Each rotor of a crop-spraying drone stands on a folding arm, and this part is the fixed inner length between the body and the fold hinge. Measured from the aircraft's centre, the body's socket is 40.1 mm in bore from 84.8 to 163.6 mm, with vertical 4.2 mm holes in its roof at 110 and 144 mm and open space below them; the hinge's 40.1 mm seat runs from 268 mm to its floor at 326 mm, with 3.1 mm holes at 284 and 314 mm on its top and both sides. The rotor lifts with up to 105 N at 730 mm, a 10 mm wiring bundle must pass through beside the fixings, spray and rinse water reach the outside, and 12,000 are needed a year.

At the socket's mouth the lift bends the arm with 105 × 0.566 = 59 N m, and the wiring needs a hollow, so I use drawn 6061-T6 tube, 40 × 1.5 mm. It is sawn to 241 mm, drilled in a jig and anodised.

A bolt through both walls would squash so thin a tube. Each M4 bolt therefore pulls an 8 mm spacer up against the inside of the upper wall, which draws the tube into the socket's roof. The upper holes are 4.2 mm. The lower ones are 8.5 mm, so the spacer passes, and a flat drill reaches through them to face an 8.2 mm seat inside the upper wall.

Those holes make the weakest section. At 144 mm the net section still has about 1,270 mm³, and 61.5 N m gives just under 50 MPa, well below yield.

Six 3.1 mm holes match the hinge. They take blind rivets, as the wall is too thin for a thread.

CAD program (CadQuery, mm):

```python
"""Inner arm."""

import cadquery as cq

HINGE_R = 341
SOCKET_FLOOR = 84.8
ARM_BOLTS = (110, 144)
SPACER_D = 8
SPACER_SEAT = 18.6
INNER_D, INNER_WALL = 40, 1.5
ROOT_SEAT = -15
ROOT_RIVETS, RIVET_HOLE = (-57, -27), 3.1  # blind rivets, as the tube's wall is too thin for a thread

INNER_SPAN = (SOCKET_FLOOR + 0.2, HINGE_R + ROOT_SEAT)
SPOT_FACE_D = SPACER_D + 0.2

bolts = [(r, 0) for r in ARM_BOLTS]
rivets = [(HINGE_R + x, 0) for x in ROOT_RIVETS]

tube = (
    cq.Workplane("YZ", origin=(INNER_SPAN[0], 0, 0))
    .circle(INNER_D / 2)
    .circle(INNER_D / 2 - INNER_WALL)
    .extrude(INNER_SPAN[1] - INNER_SPAN[0])
)

# Arm bolts: screw holes above, wider holes below
screw_holes = cq.Workplane("XY").pushPoints(bolts).circle(4.2 / 2).extrude(INNER_D)
spacer_holes = cq.Workplane("XY").pushPoints(bolts).circle((SPACER_D + 0.5) / 2).extrude(-INNER_D)

# Root rivets: from both sides and from above
side_rivets = cq.Workplane("XZ").pushPoints(rivets).circle(RIVET_HOLE / 2).extrude(INNER_D, both=True)
top_rivets = cq.Workplane("XY").pushPoints(rivets).circle(RIVET_HOLE / 2).extrude(INNER_D)

# Flat seats for the spacers inside the tube
spot_faces = cq.Workplane("XY").pushPoints(bolts).circle(SPOT_FACE_D / 2).extrude(SPACER_SEAT)

result = (
    tube.cut(screw_holes)
    .cut(spacer_holes)
    .cut(side_rivets)
    .cut(top_rivets)
    .cut(spot_faces)
)
```
